- Holds a motor's rear bearing and its encoder board, and lines up the brake housing behind.
- Datum: the frame's rear face on the shaft's axis, forward positive; X points to the cable side, Y up.
- Frame: a pocket to 3.7 mm, 24.8 mm round with two corners squared out to (12.4, 12.4) and (−12.4, −12.4) and rounded to 2.4 mm, with M2 threads in its floor at (10, 10) and (−10, −10); then a 24 mm bore. Motor windings begin at 9.5 mm.
- Brake housing: its 24 mm bore starts at 0 and runs rearward. It closes flat on the frame, over the screw heads.
- Bearing: 5 × 11 × 5 mm, rear face at 1.5 mm, free to slide; behind it a wave washer, 0.7 mm thick as fitted.
- Shaft: 4.9 mm, 3,000 rpm.
- Board: 23.5 mm disc, front face at −4 mm, M2 screws at (0, ±9). Its parts need a 13 mm band kept clear along X; ten leads run forward on the +X side.
- 1,500 a year.

What matters is that the bearing runs true to the frame. I turn the spigot and the bearing's seat in one chucking, from 6061 aluminium, and mill the rest afterwards.

The body is 23.98 mm across and runs from −4 to 9 mm. Its front fits the frame's bore and its last 4 mm the brake housing's, so one diameter lines up both. The bearing's bore is 11.02 mm, loose enough to slide as the shaft warms. A step at 0.8 mm backs the wave washer, and a 7.5 mm hole clears the shaft.

A 1.5 mm flange with two ears rests on the pocket's floor. M2 heads are 2 mm high, so they end 0.2 mm inside the frame's face.

For the board's parts I mill a channel 13 mm wide and 4 mm deep across the rear. On the cable side it runs on through the full length, from 6.5 mm outward, which leaves a 1 mm wall beside the bearing.

The model, in build123d:

```python
"""Bearing holder. Its z is the place along the shaft, forward from the frame's rear face."""

from math import radians, tan
from build123d import *

PITCH = {1.6: 0.35, 2: 0.4, 2.5: 0.45, 3: 0.5, 4: 0.7}
CLEAR = {2: 2.2, 3: 3.3}
POINT = 140  # drill point
LEAD_IN = 0.3
EDGE = 0.2
SLIP = 0.02  # off a spigot
SIZE = 28
HALF = SIZE / 2
MOTOR_BORE = 24
FRONT_BEARING = (12, 14.9, 18, 21, 5)  # 71801, at the motor's front; here its outside only opens the flange before the body is added
REAR_BEARING = (5, 6.9, 8.8, 11, 5)  # 685
BEARING_BORE = FRONT_BEARING[3]
REAR_BORE = REAR_BEARING[3]
REAR_BEARING_AT = 1.5
FLOATING_BORE = REAR_BORE + SLIP  # G7: the rear bearing slides as the rotor warms
WAVE_FITTED = 0.7
HOLDER_AT, HOLDER_L, HOLDER_FLOOR_AT, HOLDER_HOLE = -4, 13, 0, 7.5
EAR_OFFSET = 10
EAR_R = 2.2
EAR_T = 1.5
EAR_SEAT_AT = 3.7
EAR_HOLES = [(EAR_OFFSET, EAR_OFFSET), (-EAR_OFFSET, -EAR_OFFSET)]
WIRE_SLOT_FROM, WIRE_SLOT_W, WIRE_SLOT_R = 6.5, 13, 2.1
BOARD_HOLES = [(0, 9), (0, -9)]
BOARD_SCREW_DEPTH = 5
BASE = (Align.CENTER, Align.CENTER, Align.MIN)


def tap_drill(size):
    return size - PITCH[size]


def drill_depth(size, thread_depth):
    """A blind hole leaves one and a half pitches under the tap."""
    return thread_depth + 1.5 * PITCH[size] + 0.05


def drill_tip(diameter):
    return diameter / 2 / tan(radians(POINT / 2))


def turned(profile):
    """The solid of revolution of an outline of (diameter, z)."""
    with BuildPart() as solid:
        with BuildSketch(Plane.XZ) as outline:
            with BuildLine():
                Polyline(*[(d / 2, z) for d, z in profile], close=True)
            make_face()
        revolve(outline.sketch, axis=Axis.Z)
    return solid.part


def tapped_hole(size, depth):
    """A blind tapped hole with a countersunk mouth, from z = 0 down."""
    core, floor = tap_drill(size), -drill_depth(size, depth)
    return turned([(0, 0), (size + 2 * EDGE, 0), (size, -EDGE), (size, -depth), (core, -depth), (core, floor), (0, floor - drill_tip(core))])


def ear_outline(play):
    """The holder's flange: a square with two ears, whose other corners follow the bore."""
    half = EAR_OFFSET + EAR_R + play
    with BuildSketch() as sketch:
        Circle(half)
        for x, y in EAR_HOLES:
            with Locations((half / 2 * x / EAR_OFFSET, half / 2 * y / EAR_OFFSET)):
                Rectangle(half, half)
        fillet([v for v in sketch.vertices() if abs(v.X + v.Y) > 1.9 * half], EAR_R + play)
    return sketch.sketch


outside, front, seat = MOTOR_BORE - SLIP, HOLDER_AT + HOLDER_L, REAR_BEARING_AT - WAVE_FITTED
body = turned([(HOLDER_HOLE, HOLDER_AT), (outside - 2 * LEAD_IN, HOLDER_AT), (outside, HOLDER_AT + LEAD_IN), (outside, front - LEAD_IN), (outside - 2 * LEAD_IN, front),
               (FLOATING_BORE + 2 * LEAD_IN, front), (FLOATING_BORE, front - LEAD_IN), (FLOATING_BORE, seat), (HOLDER_HOLE, seat)])
flange, board_hole = ear_outline(0), tapped_hole(2, BOARD_SCREW_DEPTH)
with BuildPart() as holder:
    extrude(Pos(Z=EAR_SEAT_AT) * flange, amount=EAR_T, dir=(0, 0, -1))
    Hole(BEARING_BORE / 2)
    add(body)
    # A channel for the board's parts, which runs on past the bearing for the cores
    with Locations((0, 0, HOLDER_AT)):
        Box(SIZE, WIRE_SLOT_W, HOLDER_FLOOR_AT - HOLDER_AT, align=BASE, mode=Mode.SUBTRACT)
    with BuildSketch(Plane.XY.offset(HOLDER_AT)):
        with Locations((WIRE_SLOT_FROM, 0)):
            RectangleRounded(HALF, WIRE_SLOT_W, WIRE_SLOT_R, align=(Align.MIN, Align.CENTER))
    extrude(amount=HOLDER_L, mode=Mode.SUBTRACT)
    with Locations(*EAR_HOLES):
        Cylinder(CLEAR[2] / 2, HOLDER_L, mode=Mode.SUBTRACT)
    with Locations(*[Location((x, y, HOLDER_AT), (180, 0, 0)) for x, y in BOARD_HOLES]):
        add(board_hole, mode=Mode.SUBTRACT)

result = holder.part
```
